A switch console on a greenhouse cart is a folded aluminium cover, 1.5 mm thick, whose two open ends must be closed against dripping water; this part closes one, and four are needed a year. The cover's end is an upside-down U, 356 mm wide and 92 high outside, with 3 mm outer radii at its upper corners, and its foot line stands on a soft foam gasket that must be pressed evenly all the way round.

Water will find any gap, so I want a continuous joint between wall and cover, and that means a TIG weld. The wall is therefore the same alloy and thickness as the cover, 1.5 mm 5052-H32, and is laser-cut flat with no folds.

A wall cut flush with the cover would leave the welder an edge that melts away. I make it 358 mm wide and 93 high, so that it stands out 1 mm at both sides and along the top. That step gives the weld a corner to lie in. The upper corners have a 4 mm radius, the cover's 3 mm plus the step, which keeps the lip even round the bend.

The lower edge is straight and level with the cover's foot line. It bears directly on the gasket and closes the seal between the feet. There are no holes, as each would be a leak.

The model, in build123d:

```python
"""Console wall."""

from functools import cache
from build123d import *

CONSOLE_W = 356
CONSOLE_H = 92
SHELL_T = 1.5
SHELL_LIP = 1


def end_wall(width, height):
    """Its lower edge, on y = 0, presses on the gasket."""
    with BuildPart() as wall:
        with BuildSketch() as outline:
            Rectangle(width + 2 * SHELL_LIP, height + SHELL_LIP, align=(Align.CENTER, Align.MIN))
            fillet(outline.vertices().group_by(Axis.Y)[-1], 2 * SHELL_T + SHELL_LIP)
        extrude(amount=SHELL_T)
    return wall.part


@cache
def make_console_wall():
    return end_wall(CONSOLE_W, CONSOLE_H)


result = make_console_wall()
```
